This root joins a folding drone arm to the frame; 400 a year, outdoors. Datum: centre of the hinge face; x outward along the arm, y toward the pivot, in mm.

- Frame: two plates 20 apart, rolled −10° about x. M3 screws at x −35, −43 and −53, 11 either side.
- Pivot: 5 mm pin along z at (−12, 24), in two bushes 7 outside with 10 × 1 flanges. The arm's ears stand at z ±16.1.
- Fold: 120°, ended by a 5 mm pin 9.5 from the pivot. A strip 3 × 18, 6.3 from the pivot at 106°, holds the arm folded.
- Arm's tongue: y −11 to −16, 10 high, 17 deep. An M8 × 0.75 plunger locks it from −y at x −8.
- Two rubber discs, 5 × 2.5, at y −7.5, z ±9.6, stand 0.3 proud.
- Cables: a 14 mm sleeve along x.

The rotor pulls 57 N along z at x 308, upward on one arm and, with the root inverted, downward on the other.

The worst bending is at the first frame screws: 57 N × 343 mm = 19.6 N m. A 30 × 20 mm tang, less its cable bore and screw holes, sees about 14 MPa there. Strength is easy; the threads and the close bores decide for 7075, milled from solid.

The tang fills the gap between the plates and is rolled 10° to the pivot. It is tapped M3 right through, so both plates screw into the same holes.

Outboard it becomes a 34 mm round, 24 mm long, which meets the arm face to face. The knuckle is 30 mm tall. With both flanges it makes 32 mm between ears 32.2 mm apart. A flat beside it meets the stop pin at 120°, and a groove takes the holding strip.

The tongue's pocket has 0.2 mm of play above and below. It runs past the tongue on both sides, so the cutter's round corners stay clear. Shallow 6 mm seats, 2.2 mm deep, hold the rubber discs.

The part in FreeCAD (millimetres):

```python
"""Right hinge root."""

import math
import FreeCAD as App
import Part
from FreeCAD import Vector

GLUE = 0.1
HINGE_ROLL = 10  # front arms fold upward and rear arms downward, so that they pass
FOLD = 120
FRAME_GAP = 20
ROOT_R, ROOT_LENGTH, ROOT_BORE = 17, 24, 14
BUFFERS = [(-7.5, -9.6), (-7.5, 9.6)]
BUFFER_D = 5
BUFFER_SEAT = 2.2
TANG_WIDTH, TANG_END = 30, -58
TANG_ROWS, SHELL_ROW, TANG_Y = (-35, -53), -43, 11
PIVOT, STOP_ARM = (-12, 24), 9.5
DETENT, DETENT_LENGTH, DETENT_ARM, DETENT_ANGLE = 3, 18, 6.3, FOLD - 14  # a strip on the knuckle; the stop pin snaps over it and keeps the arm folded
DETENT_AT = (PIVOT[0] + DETENT_ARM * math.cos(math.radians(DETENT_ANGLE)), PIVOT[1] + DETENT_ARM * math.sin(math.radians(DETENT_ANGLE)))
PIN_D = 5
KNUCKLE_R, KNUCKLE_HALF = 6.5, 15
BUSH = (5, 7, 5, 10, 1)  # bore, outside, length, flange, flange thickness
TONGUE_Y, TONGUE_HALF, TONGUE_LENGTH = (-16, -11), 5, 17
LATCH_X = -8
LATCH_FACE = -22
LATCH_THREAD = 8
TONGUE_PLAY = 0.2


def polar(r, angles):
    return [(r * math.cos(math.radians(a)), r * math.sin(math.radians(a))) for a in angles]


TOP = App.Placement()
SIDE = App.Placement(Vector(0, 0, 0), App.Rotation(Vector(1, 0, 0), 90))  # x and z, seen from -y
END = App.Placement(Vector(0, 0, 0), App.Rotation(Vector(1, 1, 1), 120))  # y and z, seen from +x


def prism(points, start, end, plane=TOP):
    """A polygon, extruded between two heights over the plane."""
    corners = [Vector(x, y, start) for x, y in points]
    face = Part.Face(Part.makePolygon(corners + corners[:1]))
    return face.extrude(Vector(0, 0, end - start)).transformed(plane.toMatrix())


def discs(points, d, start, end, plane=TOP):
    return [Part.makeCylinder(d / 2, end - start, Vector(x, y, start)).transformed(plane.toMatrix()) for x, y in points]


def panel(x, y, width, length, r, start, end, plane=TOP):
    """A block centred on x and y, its upright edges rounded by r."""
    box = Part.makeBox(width, length, end - start, Vector(x - width / 2, y - length / 2, start))
    box = box.makeFillet(r, [e for e in box.Edges if e.BoundBox.ZLength > 1])
    return box.transformed(plane.toMatrix())


def slot(x, y, length, width, start, end, plane=TOP):
    """A slot with round ends, its length along the plane's y."""
    r = width / 2
    low, high = y - length / 2 + r, y + length / 2 - r
    a, b = Vector(x + r, low, start), Vector(x + r, high, start)
    c, d = Vector(x - r, high, start), Vector(x - r, low, start)
    wire = Part.Wire([
        Part.LineSegment(a, b).toShape(),
        Part.Arc(b, Vector(x, high + r, start), c).toShape(),
        Part.LineSegment(c, d).toShape(),
        Part.Arc(d, Vector(x, low - r, start), a).toShape(),
    ])
    return Part.Face(wire).extrude(Vector(0, 0, end - start)).transformed(plane.toMatrix())


def stop_lug():
    """The knuckle's outline, with the face that the stop pin meets when the arm is folded."""
    meet = FOLD + math.degrees(math.asin(PIN_D / 2 / STOP_ARM))
    near, far = ((PIVOT[0] + x, PIVOT[1] + y) for x, y in polar(KNUCKLE_R - 1, [meet]) + polar(11.5, [meet]))
    return [(PIVOT[0] + KNUCKLE_R, 8), (PIVOT[0] + KNUCKLE_R, PIVOT[1]), near, far, (-ROOT_LENGTH, 28), (-ROOT_LENGTH, 8)]


hand = 1

tang = App.Placement(Vector(0, 0, 0), App.Rotation(Vector(1, 0, 0), -hand * HINGE_ROLL))
wall = TONGUE_Y[0] - 1.3  # room for the cutter's corners

pads = [
    *discs([(0, 0)], 2 * ROOT_R, -ROOT_LENGTH, 0, END),
    prism(stop_lug(), -KNUCKLE_HALF, KNUCKLE_HALF),
    *discs([PIVOT], 2 * KNUCKLE_R, -KNUCKLE_HALF, KNUCKLE_HALF),
    prism([(-10, -13.5), (-10, 13.5), (LATCH_FACE, 7), (LATCH_FACE, -7)], -TONGUE_LENGTH - 2.5, 0, END),
    panel(0, 0, TANG_WIDTH, FRAME_GAP, 3, TANG_END, -ROOT_LENGTH, tang * END),
]
pockets = [
    *discs([(0, 0)], ROOT_BORE, TANG_END, 0, END),
    panel(wall / 2, 0, -wall, 2 * (TONGUE_HALF + TONGUE_PLAY), 1.6, -TONGUE_LENGTH - 0.3, 0, END),
    *discs(BUFFERS, BUFFER_D + 1, -BUFFER_SEAT, 0, END),
    slot(DETENT_AT[0], 0, DETENT_LENGTH + 3.4, DETENT + 2 * GLUE, -PIVOT[1] - KNUCKLE_R, DETENT / 2 - DETENT_AT[1], SIDE),
    *discs([PIVOT], BUSH[1], -KNUCKLE_HALF, KNUCKLE_HALF),
    *discs([(LATCH_X, 0)], LATCH_THREAD, -TONGUE_Y[0], -LATCH_FACE, SIDE),
    *discs([(x, y) for x in (*TANG_ROWS, SHELL_ROW) for y in (-TANG_Y, TANG_Y)], 3, -FRAME_GAP / 2, FRAME_GAP / 2, tang),
    *discs([(-20, 0)], 2.5, -ROOT_R - 1, ROOT_R + 1),
]

part = pads[0]
for pad in pads[1:]:
    part = part.fuse(pad).removeSplitter()
for pocket in pockets:
    part = part.cut(pocket)

result = part.removeSplitter()
Part.show(result)
```
